A drone's tray rests on cross rails, and each end of a rail must be fixed to a leg that already has its foot and fittings on, so nothing can be threaded over it. This part grips the crossing from one side, and its mirror image grips it from the other. From the point where the axes cross: the leg is a 20 mm tube with a 1.2 mm wall and has a 5 mm hole there, square to the plane of both tubes; the rail is an 18 mm tube that starts 14 mm away, at 75.5° to the leg, with a 4.5 mm hole 24 mm away in the same direction. Each crossing passes up to 116 N down the leg in flight, and more as shock when landing. It works in rain and at -10 to 40 °C, and 1,200 are needed a year.

Two half-shells go on from the sides, and moulding gives their odd angle for nothing once the tool exists. PA6-GF30 is stiff enough to grip and does not scratch the anodised tubes.

The leg's shell is 26 mm long with a 2.5 mm wall. The rail's reaches 32 mm from the crossing, so it holds 18 mm of rail. The parting face is cut back 0.3 mm, which leaves 0.6 mm between the halves, and the screws close on the tubes before the halves meet.

Friction alone should not carry the tray. A tapered peg, 4.4 to 4.5 mm thick, reaches 2 mm into the leg's hole, past its 1.2 mm wall. With two halves each peg takes 58 N on 15 mm², under 4 MPa.

One M4 bolt goes through the rail on a flat boss. A 3.2 mm thick ear beyond the leg takes an M3 screw 15.5 mm from the crossing, so the leg is squeezed from both sides.

The model, in build123d:

```python
"""Rail clamp. Half of the tee between leg and cross rail. The rail runs along +x, and the leg rises toward +y."""

from math import acos, cos, degrees, radians, sin, tan
from build123d import *

ARM_Z = 523
LEG_R = 231
CLEAR = {3: 3.4, 4: 4.5, 5: 5.5}
LEG_D = 20
LEG_XY = LEG_R * cos(radians(45))
LEG_TOP, KNEE_Z, SKID_X, HEEL_Y, SKID_Z, LEG_END_Y = ARM_Z - 24, 396, 270, 327, 17.5, 205
HALF_WALL = 2.5
HALF_GAP = 0.3
RAIL_D = 18
RAIL_SCREW = 24
RAIL_SLEEVE = 32
RAIL_EAR = 16.5
PEG_HOLE_D = 5
UP = (Align.CENTER, Align.CENTER, Align.MIN)
LEG_PATH = [Vector(LEG_XY, LEG_XY, LEG_TOP), Vector(LEG_XY, LEG_XY, KNEE_Z), Vector(SKID_X, HEEL_Y, SKID_Z), Vector(SKID_X, LEG_END_Y, SKID_Z)]
SHIN = (LEG_PATH[2] - LEG_PATH[1]).normalized()
RAIL_LEAN = 90 - degrees(acos(SHIN.X))


def polar(r, angle, side=0):
    """The point at radius r on the ray at that angle, moved sideways from it."""
    c, s = cos(radians(angle)), sin(radians(angle))
    return (r * c - side * s, r * s + side * c)


def drill_through(d, length=1000):
    Cylinder(d / 2, length, mode=Mode.SUBTRACT)


def facing(origin, way):
    """A place whose z points along way."""
    return Plane(origin, z_dir=way).location


def post(at, d, z0, z1, draft=1):
    """A drafted round post, d across at z0 and wider toward z1."""
    way = (0, 0, 1 if z1 > z0 else -1)
    return Solid.make_cone(d / 2, d / 2 + abs(z1 - z0) * tan(radians(draft)), abs(z1 - z0), Plane((*at, z0), z_dir=way))


HANGER_WEB = 3.5
RAIL_CLAMP_H, RAIL_BOSS_Z = 26, RAIL_D / 2 + HALF_WALL + 0.5
RAIL_EAR_AT = polar(-RAIL_EAR + 1, -RAIL_LEAN)

leg, rail = facing((0, 0, 0), (*polar(1, 90 - RAIL_LEAN), 0)), facing((0, 0, 0), (1, 0, 0))
with BuildPart() as half:
    with Locations(leg):
        Cylinder(LEG_D / 2 + HALF_WALL, RAIL_CLAMP_H)
    with Locations(rail):
        Cylinder(RAIL_D / 2 + HALF_WALL - 0.3, RAIL_SLEEVE, align=UP)
    with BuildSketch():
        with Locations(polar(-RAIL_EAR / 2 - 2, -RAIL_LEAN)):
            SlotOverall(RAIL_EAR + 2, 9, rotation=-RAIL_LEAN)
    extrude(amount=HANGER_WEB)
    add(post((RAIL_SCREW, 0), 9, RAIL_BOSS_Z, 5, 3))
    split(bisect_by=Plane.XY.offset(HALF_GAP))
    with Locations(leg):
        drill_through(LEG_D)
    with Locations(rail):
        Cylinder(RAIL_D / 2, 2 * RAIL_SLEEVE, align=UP, mode=Mode.SUBTRACT)
    add(post((0, 0), PEG_HOLE_D - 0.6, LEG_D / 2 - 2, LEG_D / 2 + 1))  # peg that hands the tray's load to the leg
    with Locations((RAIL_SCREW, 0)):
        drill_through(CLEAR[4])
    with Locations(RAIL_EAR_AT):
        drill_through(CLEAR[3])

result = half.part
```
